Two of these lugs form the fixed fork of a hinge under a 2 t tipping table. Take the pin's axis as datum.

- Pin: 30 in diameter, through both lugs of the fork; it must run true in both.
- Between the lugs, 52 apart, turns a knuckle 50 wide.
- The lug is welded to an upright base plate whose face is 35 behind the axis and which reaches from 13 to 147 below it.
- The moving half's base plate swings round the pin through 85 degrees; its face stays 35 from the axis, so nothing near the pin may reach that far.
- Load: 40 kN on each lug, level, away from the base plate.

It stands in spray and slurry at the table's front, where people load slabs. Yearly need: 360.

A flat lug cut from 20 mm S355 plate is enough; laser cutting gives its outline at no tooling cost, and tumbling takes the sharp edges off.

The eye has a radius of 30 mm, which clears the swinging base plate by at least 5 mm at every angle. Round the 30 mm hole that leaves 15 mm of steel on each side: 40,000 / (2 × 15 × 20) = 67 MPa.

From the eye, straight flanks run down to the base plate and meet it over 124 mm, ending 10 mm short of its lower edge to leave room for a weld. The load acts 75 mm above the middle of that joint. Bending gives 6 × 3.0×10⁶ / (20 × 124²) = 59 MPa and the pull another 16, so the full section at the joint sees 75 MPa.

The laser leaves the pin hole undersize. Both lugs are reamed in one pass after welding, since the weld would pull finished holes out of line.

The part in CadQuery (millimetres):

```python
"""Hinge cheek."""

import math
import cadquery as cq

THICK = 20
DECK_Z = 630
TIMBER = (120, 80)
BATTEN = (130, 5)
FRAME = (80, 140, 6)
FRAME_GAP = 30
FRAME_TOP = DECK_Z - TIMBER[1] - BATTEN[1]
UPPER_Z = FRAME_TOP - FRAME[1] / 2
LOWER_Z = UPPER_Z - FRAME[1] - FRAME_GAP
LEAF = (180, 134)
TILT_Y = -55
TILT_Z = 385
PIN_D = 30
KNUCKLE_R = 30


def eye(radius, first, *others):
    """A lug: round about the origin, with tangents out to its corners, which follow anticlockwise."""
    def touch(point, way):
        angle = math.atan2(point[1], point[0]) + way * math.acos(radius / math.hypot(*point))
        return radius * math.cos(angle), radius * math.sin(angle)
    start = touch(first, -1)
    edge = cq.Workplane("XY").moveTo(*start)
    for point in (first, *others, touch(others[-1], 1)):
        edge = edge.lineTo(*point)
    return edge.tangentArcPoint(start, relative=False).close()


def make_lug(radius, corners, t, hole):
    lug = eye(radius, *corners).extrude(t / 2, both=True)
    return lug.faces(">Z").workplane(origin=(0, 0, 0)).hole(hole)


face, low = -TILT_Y - THICK, LOWER_Z - LEAF[1] / 2 + 10 - TILT_Z

result = make_lug(KNUCKLE_R, [(face - 12, low), (face, low), (face, LOWER_Z + LEAF[1] / 2 - TILT_Z)], THICK, PIN_D)
```
